We need a short pivot for the small links of a sewing machine's needle, looper and foot drives. One end stays fixed in a steel lever or block; a link turns on the other.

Measured from the host's face: the host has a reamed 8 mm hole and is at least 8 mm thick. The link has an 8 mm bore and is up to 7.6 mm wide. The neighbouring parts keep each link on; the nearest of them stands 8 mm away, and the pivot may not touch it. The worst load is 200 N across the pin at the middle of the link, reversing at 1,200 a minute, with hand oiling. The fixed end must not creep out. Five per machine make 1,500 a year.

The pin is a plain turned piece with two diameters. Below the host's face, 8 mm of its length is 8.025 mm in diameter and presses into the reamed hole, with a tapered lead-in to start it straight. Above the face, 7.8 mm is 7.96 mm in diameter, which gives the link 0.04 mm of running clearance and stops 0.2 mm short of the nearest part opposite. The neighbours keep the links on, so the pin needs no head or clip.

It rubs on every stitch, so I use 16MnCr5, case-hardened and ground: a hard skin for the link and a tough core for the bending. The bending is small: 200 N × 3.9 mm on a 7.96 mm pin is about 16 MPa. A short taper joins the two diameters at the host's face, and the free end has a 0.4 mm chamfer so that the link slides on.

The model, in CadQuery:

```python
"""Link pin."""

import cadquery as cq

PLAY = 0.04
PIN_TIGHT = 0.025
PIN = 8


def make_pin(d, pressed, running):
    # Pressed in below z = 0; a link or lever turns on the rest
    a, b = (d + PIN_TIGHT) / 2, (d - PLAY) / 2
    return (
        cq.Workplane("XZ")
        .polyline([
            (0, -pressed),
            (a - 0.25, -pressed),
            (a, 0.6 - pressed),
            (a, -0.5),
            (b, 0),
            (b, running - 0.4),
            (b - 0.4, running),
            (0, running),
        ])
        .close()
        .revolve(360, (0, 0), (0, 1))
    )


result = make_pin(PIN, 8, 7.8)
```
